This wheel drives one track of a pool cleaner and is itself turned by a pinion, at 26 rpm with 1.9 N m steady and 4 N m peak, in chlorinated water; we need 60,000 a year. Measured outward from its inner face, it runs on a fixed bush, 30 mm across at 0.6 mm and tapering 0.55° a side, between a shoulder at 0.6 and a disc at 33, while two 12-tooth pinions (module 1.5, 20°, shift +0.4) mesh inside it, 46.5 mm from the axle, from 0.5 to 16. The track wraps it at 42 pitches of 10 mm, taken 1.4 mm above the track's inner surface, with teeth 3.2 high and 3.6 wide at the foot, lying from 2.4 to 38.4; a guide ring with a spigot 115.9 across and 3 long seats at 38.8, and a cap's four outward hooks, 8 wide at 47 mm radius, catch at 24.

A centre distance of 46.5 mm with 12 teeth of module 1.5 gives an internal gear of 74. It is moulded into the wheel, so one piece carries gear and track. Acetal suits both: it runs wet without grease, and 4 N m is only 72 N at the gear's pitch radius.

A 3 mm web at 24 to 27 mm separates the gear from the outer recess. About 2.8 mm of wall remains between gear roots and track grooves. The grooves are 6 mm wide at the mouth and 4.8 deep, so the teeth enter freely and the band rests on the lands. A 2 mm flange guides the teeth on the inner side.

The hub's bore follows the bush's taper with 0.2 mm play on diameter. The hub runs from 1 to 32.6 mm, which leaves 0.4 at each end. Four ribs brace it, and four windows in the web take the cap's hooks.

The model, in CadQuery:

```python
"""Rear wheel."""

import math
import cadquery as cq

draft = 0.7
track_pitch = 10
rear_teeth = 42
track_base = 2.8
rear_r = rear_teeth * track_pitch / math.tau - track_base / 2  # the wheel's lands
wheel_y, wheel_width, wheel_web = 145, 38.8, (24, 27)
rear_root = 60.6
wheel_flange = 2
rear_hook_r = 47
module = 1.5
ring_teeth = 74
shift = 0.4
backlash = 0.3
stub_end = 55
stub_bush_d = 30
play = 0.2
tub_half = 123


def tan(degrees):
    return math.tan(math.radians(degrees))


def polar(r, degrees):
    return r * math.cos(math.radians(degrees)), r * math.sin(math.radians(degrees))


def cone(d, z0, z1, angle=draft):
    """A round boss or pin of diameter d at z0, narrowing toward z1; with a negative angle it widens."""
    h = abs(z1 - z0)
    return cq.Solid.makeCone(d / 2, d / 2 - h * tan(angle), h, cq.Vector(0, 0, z0), cq.Vector(0, 0, z1 - z0))


def sprocket_ring(r, root, count, shrink, z):
    """A wheel's outline: lands that carry the track and grooves for its teeth."""
    tip, root, points = r - shrink, root - shrink, []

    def half(width, radius):
        return math.degrees((width / 2 + shrink) / radius)

    for k in range(count):
        a = 360 * k / count
        points += [polar(tip, a - half(6, tip)), polar(root, a - half(4.6, root)),
                   polar(root, a + half(4.6, root)), polar(tip, a + half(6, tip))]
    return cq.Wire.makePolygon([cq.Vector(*p, z) for p in points], close=True)


def flange_d(r):
    return 2 * r + 0.6


def sprocket(r, root, count):
    """With the inner flange, which stands as high as the lands and guides the track by its teeth."""
    rings = [sprocket_ring(r, root, count, (z - wheel_width / 2) * tan(0.55), z) for z in (wheel_flange, wheel_width)]
    toothed = cq.Solid.makeLoft(rings, True)
    return cq.Workplane(obj=toothed).union(cq.Workplane(obj=cone(flange_d(r), 0, wheel_flange)))


def gear_ring(teeth, root, tip, thin, z):
    """An involute outline with a tooth on +x, each flank thinned by thin."""
    pitch = module * teeth / 2
    base = pitch * math.cos(math.radians(20))
    thick = module * (math.pi / 2 + 2 * shift * tan(20)) - 2 * thin

    def involute(a):
        return math.tan(a) - a

    def half(r):
        return math.degrees(thick / 2 / pitch + involute(math.radians(20)) - involute(math.acos(base / r)))

    def at(r, a):
        return cq.Vector(*polar(r, a), z)

    flank, edges = [root, (root + tip) / 2, tip], []
    for k in range(teeth):
        a, b = 360 * k / teeth, 360 * (k + 1) / teeth
        edges += [
            cq.Edge.makeThreePointArc(*(at(r, a - half(r)) for r in flank)),
            cq.Edge.makeLine(at(tip, a - half(tip)), at(tip, a + half(tip))),
            cq.Edge.makeThreePointArc(*(at(r, a + half(r)) for r in flank[::-1])),
            cq.Edge.makeLine(at(root, a + half(root)), at(root, b - half(root))),
        ]
    return cq.Wire.assembleEdges(edges)


def gear(teeth, root, tip, thin, width):
    """Teeth that taper along their width by the mould's draft."""
    less = width * tan(0.55)
    return cq.Solid.makeLoft(
        [gear_ring(teeth, root, tip, thin, 0), gear_ring(teeth, root - less, tip - less, thin + less, width)], True
    )


def gear_radius(teeth, modules):
    """So many modules above the shifted pitch line."""
    return module * (teeth / 2 + shift + modules)


low, high = wheel_web
wheel = sprocket(rear_r, rear_root, rear_teeth)

# Ring gear
ring_gear = gear(ring_teeth, gear_radius(ring_teeth, -1), gear_radius(ring_teeth, 1.25), -backlash / 4 - 0.05, low)
wheel = wheel.cut(cq.Workplane(obj=ring_gear)).cut(cq.Workplane(obj=cone(116.4, high, wheel_width + 1, -draft)))

# Hub and four ribbed spokes
hub_end = tub_half + stub_end - wheel_y - 0.4
ribs = (
    cq.Workplane("XY", origin=(0, 0, high - 1))
    .polarArray((17 + 58.8) / 2, 45, 360, 4)
    .rect(58.8 - 17, 1.8)
    .extrude(hub_end - high + 1, taper=draft)
)
wheel = (
    wheel.union(cq.Workplane(obj=cone(stub_bush_d + 6.2, low + 1, 1)))
    .union(cq.Workplane(obj=cone(stub_bush_d + 6, low + 1, hub_end)))
    .union(ribs)
    .cut(cq.Workplane(obj=cone(stub_bush_d + play, 0.6, wheel_width, 0.55)))
)
window = (
    cq.Workplane("XY", origin=(0, 0, low - 1))
    .polyline([(24, -7), (rear_hook_r + 0.2, -20), (rear_hook_r + 0.2, 20), (24, 7)])
    .close()
    .extrude(high - low + 2)
    .edges("|Z")
    .fillet(4)
)
for k in range(4):
    wheel = wheel.cut(window.rotate((0, 0, 0), (0, 0, 1), 90 * k))

result = wheel
```
